Design the piece that closes eight heat pipes from above and carries the cooler's clamping load. Heights count from the processor's lid, and x runs along the pipes from the lid's centre.

- Pipes: 6 mm, axes at z = 6.5, y = ±3.4, ±10.2, ±17, ±23.8. The outer six turn upward on a 12 mm radius from x = ±27, the middle two from ±33. The outermost rise at x = ±39, leaning outward by 27.5°.
- Below: a copper plate 58 wide holds the pipes' lower halves up to z = 6.5. Its grooved bed is 54 long, and 64 long within 13.6 of width.
- Brackets: two, flat against your underside at z = 4.5, each held by two M3 screws from below at (±39, ±33). Prying pulls each screw down with about 1,000 N.
- Above: a fan at z = 22.7.
- Ends: springs from x = ±48.

Keep it light. 20,000 a year.

Little heat passes through this piece, so aluminium 6063-T6 will do and saves weight over copper. Its profile is the same all the way across the pipes: 85 long, with sloping ends. It can therefore be extruded, sawn, faced to 73 and milled from below. Nickel plating lets it be soldered.

The seats are 6.1 across for a 0.05 solder gap, and the channel clears the copper plate by 0.2 a side. Between the ears the cover stops at x = ±32 to let the pipes rise. From ±27 the outer seats open to a pocket at z = 11.3; the curving pipes reach about 10.9 there.

Four ears, 5 thick, give the M3 screws 5 mm of thread. The 7.3 wide ear bends to about 1,000 x 3.5 / (7.3 x 5² / 6) = 115 MPa. Its inside corner sees more, so it's rounded to 2.5, and a slight local set is possible.

CAD program (OpenSCAD, mm):

```openscad
// Base cover. The upper half of the pipes' seats, with four ears for the brackets.

$fn = 96;
eps = 0.01;

PIPE_D = 6;
PIPE_PITCH = 6.8;
PIPE_Z = 6.5;
PIPES = [[45, 9, 22, 143.5, 1], [39, 20.5, 23, 143.5, -1], [39, 32, 25, 145, 1], [39, 43.5, 27.5, 142.5, -1]];
SOLDER_GAP = 0.05;
SEAT_D = PIPE_D + 2 * SOLDER_GAP;
GROOVES = [for (i = [-len(PIPES) : len(PIPES) - 1]) (i + 0.5) * PIPE_PITCH];
PLATE_W = 58;
// the grooves end where the pipes begin to bend
BED_L = 54;
TONGUE_L = 64;
TONGUE_W = 2 * PIPE_PITCH;
CORNER_R = 2.5;
BASE_L = 85;
BASE_W = 73;
BASE_Z = 4.5;
BASE_TOP = 14.5;
EAR_TOP = 9.5;
SLOPE_FOOT = 35.5;
SLOPE_TOP = 29.5;
SLOPE_R = 1;
EDGE_R = 0.5;
CHANNEL_W = PLATE_W + 0.4;
REBATE_Z = 11.3; // room for the bends of the outer pipes
EAR_X = 39;
EAR_Y = 33;
EAR_HOLES = [for (x = [-EAR_X, EAR_X], y = [-EAR_Y, EAR_Y]) [x, y]];
EAR_THREAD = 3; // M3 for the brackets, thread size

HALF_SECTION = [[BASE_L / 2, BASE_Z], [BASE_L / 2, EAR_TOP], [SLOPE_FOOT, EAR_TOP], [SLOPE_TOP, BASE_TOP]];
BASE_SECTION = concat(HALF_SECTION, [for (i = [len(HALF_SECTION) - 1 : -1 : 0]) [-HALF_SECTION[i][0], HALF_SECTION[i][1]]]);

rebate_w = (CHANNEL_W - TONGUE_W) / 2;

// rounds the outer corners
module round_corners(r) {
    offset(r = r) offset(delta = -r) children();
}

// bays between the ears
module bays() {
    for (side = [-1, 1])
        translate([side * (TONGUE_L + BASE_L) / 2, 0, 0])
            linear_extrude(BASE_TOP)
                round_corners(CORNER_R) square([BASE_L, CHANNEL_W], center = true);
}

module rebates() {
    for (sx = [-1, 1], sy = [-1, 1])
        translate([sx * (BED_L + BASE_L) / 2, sy * (TONGUE_W + rebate_w) / 2, 0])
            linear_extrude(REBATE_Z)
                round_corners(CORNER_R) square([BASE_L, rebate_w], center = true);
}

module grooves() {
    for (y = GROOVES)
        translate([0, y, PIPE_Z])
            rotate([0, 90, 0])
                cylinder(d = SEAT_D, h = BASE_L + 2 * eps, center = true);
}

module ear_holes() {
    for (p = EAR_HOLES)
        translate(p) cylinder(d = EAR_THREAD, h = BASE_TOP);
}

module base_section() {
    // fillets at the feet of the slopes
    offset(r = -SLOPE_R) offset(delta = SLOPE_R) {
        round_corners(SLOPE_R) polygon(BASE_SECTION);
        // the ears have smaller radii
        round_corners(EDGE_R)
            translate([-BASE_L / 2, BASE_Z]) square([BASE_L, EAR_TOP - BASE_Z]);
    }
}

module cover() {
    difference() {
        rotate([90, 0, 0])
            linear_extrude(BASE_W, center = true) base_section();
        // channel for the contact plate
        cube([BASE_L + 2 * eps, CHANNEL_W, 2 * PIPE_Z], center = true);
        bays();
        rebates();
        grooves();
        ear_holes();
    }
}

cover();
```
